The rear door of a workshop instrument has a hole for the power adaptor's plug. It needs a closure that keeps dust out, is opened with a fingernail many times a week, and cannot get lost.

Measured from the door's outer face: the skin is 1.2 thick, and the plug's hole is 9 in diameter. Behind the skin the hole widens to 10.4. A second hole, 2 in diameter, lies 12.9 to the side, free for your use. Nothing stands within 3 mm behind the outer face at either hole. With the closure open, the 9 mm hole must be completely free.

Expect oil on the fingers and no load beyond the pull of opening. 10,000 a year.

Opened often and never to be lost: that points to one piece of rubber, with bung, tether and anchor together. The rubber is nitrile (NBR), because EPDM swells in mineral oil. It is moulded to shape and can be stripped off undercuts, so the mould needs no slides for the two beads.

The bung is 9 in diameter through the skin, with a 10.8 flange outside. Its bead behind the skin is 10.4, so it must shrink by 0.7 a side to pass. For that the bung is hollow, with a 1 mm wall that folds inward, and the bead tapers toward its end as a lead-in. It reaches 2.4 deep.

The tether is 3.2 wide and 0.9 thick. It ends in a 2 mm stud with a 3 mm tapered head, which is pushed through the small hole once and stays there, 2.6 deep.

The flange lies flat on the door, and alone it would give a fingernail no hold: a nail is about 0.5 thick, and there is no gap for it. So a tab stands opposite the tether, 6 wide and 0.9 thick, with its underside 0.8 off the door, which leaves 0.3 for the nail's arch and slant. The tab starts 3 inside the flange's rim, where it is one with the flange, and stands 1.5 beyond it.

The model, in OpenSCAD:

```openscad
// Jack cap. A hollow bung for the adaptor's hole in the door, on a tether; z = 0 is the door's outer face.

$fn = 96;

JACK_Y = -18.4;
DOOR_T = 1.2;
BUNG_D = 9;
BUNG_T = 0.9;
BUNG_BARB = 0.7;
TETHER_AT = [-5.5, 22.6];
TETHER_D = 2;
TETHER_W = 3.2;
TAB_W = 6;
TAB_GAP = 0.8;         // room for a fingernail between tab and door
TAB_REACH = [3, 1.5];  // inside the flange's rim, and beyond it

reach = TETHER_AT[0] - JACK_Y;
r = BUNG_D / 2;
stud = TETHER_D / 2;
t = DOOR_T;
edge = 0.3;    // radius of the bung's rim
corner = 1.2;  // radius of the tether's and the tab's corners

module bung() {
    rotate_extrude()
        polygon([
            [0, BUNG_T],
            for (a = [90:-7.5:0])
                [r + BUNG_T - edge * (1 - cos(a)), BUNG_T - edge * (1 - sin(a))],
            [r + BUNG_T, 0],
            [r, 0],
            [r, -t],
            [r + BUNG_BARB, -t],
            [r + BUNG_BARB, -1.5 * t],
            [r + 0.2, -2 * t],
            [r - 1, -2 * t],
            [r - 1, BUNG_T - t],
            [0, BUNG_T - t]
        ]);
}

module tether() {
    linear_extrude(BUNG_T)
        offset(r = corner) offset(delta = -corner)
            translate([-TETHER_W / 2, r])
                square([TETHER_W, reach + TETHER_D - r]);
}

// The tab for a fingernail, opposite the tether; its root reaches into the flange.
module nail_tab() {
    translate([0, 0, TAB_GAP])
        linear_extrude(BUNG_T)
            offset(r = corner) offset(delta = -corner)
                translate([-TAB_W / 2, -r - BUNG_T - TAB_REACH[1]])
                    square([TAB_W, TAB_REACH[0] + TAB_REACH[1]]);
}

// The stud's root reaches into the tether.
module tether_stud() {
    translate([0, reach, 0])
        rotate_extrude()
            polygon([
                [0, BUNG_T / 2],
                [stud, BUNG_T / 2],
                [stud, -t],
                [stud + 0.5, -t],
                [stud - 0.3, -t - 1.4],
                [0, -t - 1.4]
            ]);
}

union() {
    bung();
    tether();
    tether_stud();
    nail_tab();
}
```
